The top of a vibration-isolating lab table stands on four rods. Each reaches down into a hollow piston that hangs like a pendulum, and carries the load to a plate at its bottom. Heights count up from that plate.
- Plate: flat steel, 60 HRC. It rocks by up to 1.3 degrees under the rod and must not be dented or rubbed.
- The piston hangs from a point 130 mm up. The sideways frequency must stay under 2 Hz.
- Well in the piston: 16 mm bore. The rod moves 2.9 mm sideways in it and must not touch.
- A soft foam ring, 16 mm outside, 8 mm inside and 4 mm thick, sits 3 mm up and must come out with the rod.
- Load disc: underside at 139 mm, 9 mm thick, reamed 8 mm hole. The table top lies on it and must not touch the rod.
- Load: 540 N down. A 150 N knock on the instrument, shared equally, adds 38 N sideways at the foot.
- Indoors, 10 to 40 °C; 600 a year.

A rocking plate needs a foot that rolls, so the rod ends in a crown of 8 mm radius. Under 540 N the contact pressure peaks at (6 x 540 x 115,000² / (π³ x 8²))^(1/3) = 2,800 MPa. Soft steel would dent, so the rod is O1 tool steel, turned, hardened, ground and blackened.

A flatter crown would lower the pressure but shorten the pendulum. At 8 mm it acts as 130² / 138 = 122 mm long, which gives √(9.81 / 0.122) / 2π = 1.4 Hz.

The shank is 10 mm in diameter. That leaves 3 mm all round in the well, just more than the 2.9 mm of sway. A groove 8 mm in diameter and 4 mm wide keeps the foam ring near the foot.

The upper end is 8.04 mm for a press fit and is left soft. It is 8.5 mm long and stops 0.5 mm below the disc's upper face. The knock bends it with 38 x 139 / 51 = 104 MPa; unequal sharing between the rods is to be tested.

The part in build123d (millimetres):

```python
"""Support rod."""

from build123d import *

BREAK = 0.5
FLOAT = 6
SWAY = 3
CHAMBER_FLANGE = 9
DECK_T = 3
RING_H = 11
BED_H = 2
STEM_L = 132
WELL_D = 16
WELL_FLOOR = 4
PLATE_T = 3
CROWN_D, CROWN_H, CROWN_R = 6, 1.5, 8  # the rod's end rolls on the plate as the piston rocks
ROD_D, ROD_GROOVE_D, ROD_GROOVE_Z, ROD_GROOVE_W = WELL_D - 2 * SWAY, 8, 3, 4
ROD_END_D = 8.04
ROD_END_L = 8.5
CONE_H = SWAY
RING_Z, RING_T = CHAMBER_FLANGE + DECK_T, BED_H + RING_H
LIP_Z, DISC_Z = RING_Z + BED_H, RING_Z + RING_T
PISTON_Z = LIP_Z - FLOAT
PLATE_Z = PISTON_Z - STEM_L + WELL_FLOOR
ROD_Z = PLATE_Z + PLATE_T
ROD_L = DISC_Z - CONE_H - ROD_Z
UP = (Align.CENTER, Align.CENTER, Align.MIN)


def boss(d, z0, z1, mode=Mode.ADD):
    """A cylinder on the z axis of the current places, between two heights."""
    with Locations((0, 0, min(z0, z1))):
        Cylinder(d / 2, abs(z1 - z0), align=UP, mode=mode)


def rim(part, d, z):
    """The round edge of that diameter and height about the z axis."""
    return part.edges().filter_by(GeomType.CIRCLE).filter_by(lambda e: abs(2 * e.radius - d) + abs(e.arc_center - Vector(0, 0, z)) < 0.01)


with BuildPart() as rod:
    Sphere(CROWN_R, align=UP)
    boss(CROWN_D, -1, CROWN_H, Mode.INTERSECT)
    boss(ROD_D, CROWN_H, ROD_GROOVE_Z)
    boss(ROD_GROOVE_D, ROD_GROOVE_Z, ROD_GROOVE_Z + ROD_GROOVE_W)
    boss(ROD_D, ROD_GROOVE_Z + ROD_GROOVE_W, ROD_L)
    boss(ROD_END_D, ROD_L, ROD_L + ROD_END_L)
    chamfer(rim(rod, ROD_END_D, ROD_L + ROD_END_L) + rim(rod, ROD_D, CROWN_H), BREAK)

result = rod.part
```
